Eight grab handles help children on and off the floors and ladders of a garden play set, which makes 16,000 a year.

- Each stands on two flat steel tabs, 5 mm thick and 30 mm wide, which are screwed to a timber post. The tabs' top faces are the datum.
- The handle's two feet meet the tabs at points 176 mm apart. A 5 mm hole in each tab lies under the foot's centre.
- A child of 3 to 10 must be able to close a gloved hand round it, with at least 50 mm behind the grip.
- It may stand out 100 mm at most.
- A 50 kg child hangs on it with 500 N, in any direction.
- It stays outdoors all year.

A small hand wants a thin, round grip, so I use steel tube of 19 x 1.2, bent into a U and powder coated after welding. The ends stay round and are cut square to stand on the tabs, and a weld round each foot joins it to its tab. The tab's hole vents the tube.

The grip's centre stands 74 above the tabs, which leaves 64 behind it for a glove. The bends have a radius of 38, two diameters, so the thin wall does not kink. Between them 100 stays straight for the hand.

A pull of 500 N along or across the post puts 250 N on each foot. Over 74 that is 18.5 N·m, or 66 MPa in the tube. A straight pull on the middle gives at most 22 N·m and 78 MPa. Mild steel yields at 235.

CAD program (CadQuery, mm):

```python
"""Handle."""

import cadquery as cq


def pair(half, middle=0): return middle - half, middle + half


HANDLE_D = 19
HANDLE_WALL = 1.2
HANDLE_SPAN = 176
HANDLE_OUT = 74
HANDLE_R = 38

left, right = pair(HANDLE_SPAN / 2)

path = (
    cq.Workplane("XZ")
    .moveTo(left, 0)
    .lineTo(left, HANDLE_OUT - HANDLE_R)
    .tangentArcPoint((HANDLE_R, HANDLE_R), relative=True)
    .lineTo(right - HANDLE_R, HANDLE_OUT)
    .tangentArcPoint((HANDLE_R, -HANDLE_R), relative=True)
    .lineTo(right, 0)
    .wire()
)

grip = (
    cq.Workplane("XY")
    .center(left, 0)
    .circle(HANDLE_D / 2)
    .circle(HANDLE_D / 2 - HANDLE_WALL)
    .sweep(path)
)

result = grip
```
